If a robot arm overruns at the waist, a lug on the turning part pushes a polyurethane buffer along a curved groove until it meets this part, one at each end of the groove. 600 a year.

Measure from the waist axis and the groove's floor. The groove is 21 mm wide on a mean radius of 86 mm, 4 mm deep, and its closed ends have 3.5 mm corners. The deck under its floor is 8 mm thick cast aluminium. The buffer is 20 mm wide and 35 high. At the stop it presses with about 9 kN along the groove, and its end must come to rest 26° short of the groove's end.

On other turns the lug passes overhead, 19 mm above the floor. Inside, a reducer flange reaches to 73.5 mm radius; outside, a turning skirt begins at 99 mm.

The groove's closed end can take the 9 kN directly, so I shape the post to fill that end. It is a 26° piece of ring, 20.95 mm wide, with the same 3.5 mm corners. With only 0.05 mm of play it bears on the end wall before its screws are sheared.

It is 17 mm high, 2 mm under the passing lug. The buffer meets it about 8.5 mm up and the groove's wall holds it about 2 mm up, so the thrust also tips it: 9000 × 6.5 = 58,500 N mm. Two M6 screws, 7° to either side of the middle, hold it down against that.

Their heads are sunk 9 mm and end 3 mm below the top, out of the lug's way. The 8 mm left under them lets a 16 mm screw use the full thread in the deck.

Milling from 6061-T6 flat bar gives the curved fit without a special tool.

The part in build123d (millimetres):

```python
"""Stop post."""

import math
from collections import namedtuple
from build123d import *

STOCK = 2  # left on cast faces that are machined
LEAD_IN = 0.5
EDGE_BREAK = 0.4  # on machined edges that a hand meets
OBLONG = 0.6  # where a pin only clocks a piece, its hole is so much longer than wide
PITCH = {3: 0.5, 4: 0.7, 5: 0.8, 6: 1, 8: 1.25, 10: 1}  # M10 is fine
CLEARANCE = {3: 3.4, 4: 4.5, 5: 5.5, 6: 6.6, 8: 9, 10: 10.3}
HEAD = {3: 5.5, 4: 7, 5: 8.5, 6: 10, 8: 13}  # ISO 4762
DRILL_POINT = 140
SLIDE = 1.5  # of a motor plate, each way
STOP_R = 86
STOP_GROOVE = (21, 4)
STOP_CORNER = 3.5
STOP_POST = (26, 17)
STOP_SCREW, STOP_SCREWS, STOP_SCREW_SUNK, STOP_PLAY = 6, 7, 9, 0.05  # a post's screws lie so many degrees to each side; its play in the groove


def above(z):
    return Plane((0, 0, z), (1, 0, 0), (0, 0, 1))


def polar(d, angles):
    return [(d / 2 * math.cos(math.radians(a)), d / 2 * math.sin(math.radians(a))) for a in angles]


def upward(sketch):
    face = sketch.face()
    return Sketch([face if face.normal_at().Z > 0 else -face])


def disc(d, at=(0, 0)):
    with BuildSketch() as shape:
        with Locations(at):
            Circle(d / 2)
    return shape.sketch


def sector(r, width, middle, angle, corner):
    """A part of a ring about the origin, with round corners."""
    ends = (middle - angle / 2, middle, middle + angle / 2)
    outer, inner = polar(2 * r + width, ends), polar(2 * r - width, ends)
    with BuildSketch() as shape:
        with BuildLine():
            ThreePointArc(*outer)
            Line(outer[-1], inner[-1])
            ThreePointArc(*inner[::-1])
            Line(inner[0], outer[0])
        make_face()
        fillet(shape.vertices(), corner)
    return upward(shape.sketch)


def oblong(d, at=(0, 0)):
    with BuildSketch() as shape:
        with Locations(at):
            SlotCenterToCenter(OBLONG, d)
    return shape.sketch


def grown(sketch, by):
    with BuildSketch() as shape:
        add(sketch)
        offset(amount=by, kind=Kind.INTERSECTION)
    return upward(shape.sketch)


def prism(sketch, plane, length):
    """A sketch drawn out of a plane, or into it."""
    with BuildPart() as body:
        extrude(plane.location * sketch, amount=abs(length), dir=plane.z_dir * math.copysign(1, length))
    return body.part


def turned(profile, about=Axis.Z, plane=Plane.XZ):
    """A body of revolution from its half section."""
    with BuildPart() as body:
        with BuildSketch(plane):
            Polygon(*profile, align=None)
        revolve(axis=about)
    return body.part


Pocket = namedtuple("Pocket", "plane sketch height band")  # a flat floor in the plane; band: how far in from its edge there is metal
Bore = namedtuple("Bore", "plane d depth cored fit", defaults=(True,))  # mouth in the plane, with a lead-in if it is a fit
BackFace = namedtuple("BackFace", "plane d hole")  # a seat behind a wall, cut through its hole
Drilled = namedtuple("Drilled", "plane places d depth sunk", defaults=(0,))  # sunk: diameter of a countersink
Counterbored = namedtuple("Counterbored", "plane places d depth")
Tapped = namedtuple("Tapped", "plane places m depth through", defaults=(False,))
Reamed = namedtuple("Reamed", "plane places d depth")
Slots = namedtuple("Slots", "plane places d depth turn", defaults=(0,))
Oblong = namedtuple("Oblong", "plane d depth")  # a blind pin hole, close across and long in x
Broken = namedtuple("Broken", "plane sketch")  # a chamfer round a face with this outline
Groove = namedtuple("Groove", "plane d width depth")
Channel = namedtuple("Channel", "plane sketch width depth")  # along the outline of a sketch
Track = namedtuple("Track", "plane sketch width depth")  # a curved groove of even width
Engraved = namedtuple("Engraved", "plane length width depth")  # a line along x
Teeth = namedtuple("Teeth", "plane tooth count depth")  # of a timing pulley
RUN_OUT = 2  # pitches drilled below a thread


def point_length(d):
    return d / 2 / math.tan(math.radians(DRILL_POINT / 2))


def tip_d(tooth, teeth):
    return teeth * tooth.pitch / math.pi - 2 * tooth.land


def groove_circle(tooth, teeth):
    return tip_d(tooth, teeth) - 2 * tooth.depth + tooth.groove


def toothed(tooth, teeth):
    """A pulley's section: round grooves that flare out over the radii of the tips."""
    with BuildSketch() as section:
        Circle(tip_d(tooth, teeth) / 2)
        with PolarLocations(groove_circle(tooth, teeth) / 2, teeth):
            Circle(tooth.groove / 2, mode=Mode.SUBTRACT)
        fillet(section.vertices(), tooth.tip)
    return upward(section.sketch)


def cutter(f):
    """What one hole of a feature takes away, below z = 0."""
    if isinstance(f, Channel):
        return prism(grown(f.sketch, f.width / 2) - grown(f.sketch, -f.width / 2), Plane.XY, -f.depth)
    if isinstance(f, Track):
        return prism(f.sketch, Plane.XY, -f.depth)
    if isinstance(f, Teeth):
        return prism(disc(tip_d(f.tooth, f.count) + 2) - toothed(f.tooth, f.count), Plane.XY, -f.depth)
    if isinstance(f, Engraved):
        with BuildSketch() as line:
            SlotOverall(f.length, f.width)
        return prism(line.sketch, Plane.XY.offset(1), -f.depth - 1)
    if isinstance(f, Slots):
        with BuildSketch() as slot:
            SlotCenterToCenter(2 * SLIDE, f.d, rotation=f.turn)
        return prism(slot.sketch, Plane.XY, -f.depth)
    if isinstance(f, Oblong):
        return prism(oblong(f.d), Plane.XY, -f.depth)
    if isinstance(f, Broken):
        with BuildPart() as wedge:
            extrude(grown(f.sketch, 2 * EDGE_BREAK), amount=-1.5 * EDGE_BREAK)
            extrude(grown(f.sketch, EDGE_BREAK).moved(Pos(0, 0, -2 * EDGE_BREAK)), amount=3 * EDGE_BREAK, taper=45, mode=Mode.SUBTRACT)
        return wedge.part
    if isinstance(f, Groove):
        return turned([((f.d + i * f.width) / 2, z) for i, z in ((-1, 0), (1, 0), (1, -f.depth), (-1, -f.depth))])
    if isinstance(f, Tapped) and not f.through:
        r, core, low = f.m / 2, (f.m - PITCH[f.m]) / 2, f.depth + RUN_OUT * PITCH[f.m]
        return turned([(0, 0), (r, 0), (r, -f.depth), (core, -f.depth), (core, -low), (0, -low - point_length(2 * core))])
    r = (f.m if isinstance(f, Tapped) else f.d) / 2
    lead = LEAD_IN if isinstance(f, Bore) and f.fit else f.sunk / 2 - r if isinstance(f, Drilled) and f.sunk else 0
    mouth = [(r + lead, 0), (r, -lead)] if lead else [(r, 0)]
    if isinstance(f, Reamed):
        return turned([(0, 0), (r, 0), (r, -f.depth), (r - 0.1, -f.depth), (r - 0.1, -f.depth - 1), (0, -f.depth - 1 - point_length(f.d - 0.2))])
    return turned([(0, 0), *mouth, (r, -f.depth), (0, -f.depth - isinstance(f, Drilled) * point_length(2 * r))])


def cuts(f):
    if isinstance(f, Pocket):
        return [prism(f.sketch, f.plane, f.height)]
    if isinstance(f, BackFace):
        return [prism(disc(f.d), f.plane, -STOCK - 1)]
    tool = cutter(f)
    return [f.plane.location * Pos(x, y) * tool for x, y in getattr(f, "places", [(0, 0)])]


def machined(blank, features):
    """The blank with its features cut, one after another."""
    with BuildPart() as piece:
        add(blank)
        for feature in features:
            add(cuts(feature), mode=Mode.SUBTRACT)
    return piece.part


def stop_holes(*posts):
    return polar(2 * STOP_R, [angle + s * STOP_SCREWS for angle in posts for s in (1, -1)])


Plate = namedtuple("Plate", "sketch thickness features")


def stop_post():  # stands in the end of the deck's groove, about axis 1
    angle, high = STOP_POST
    plan = sector(STOP_R, STOP_GROOVE[0] - STOP_PLAY, 0, angle - math.degrees(STOP_PLAY / STOP_R), STOP_CORNER)
    return Plate(plan, high, [Drilled(above(high), stop_holes(0), CLEARANCE[STOP_SCREW], high), Counterbored(above(high), stop_holes(0), HEAD[STOP_SCREW] + 1, STOP_SCREW_SUNK)])


sheet = stop_post()

result = machined(prism(sheet.sketch, Plane.XY, sheet.thickness), sheet.features)
```
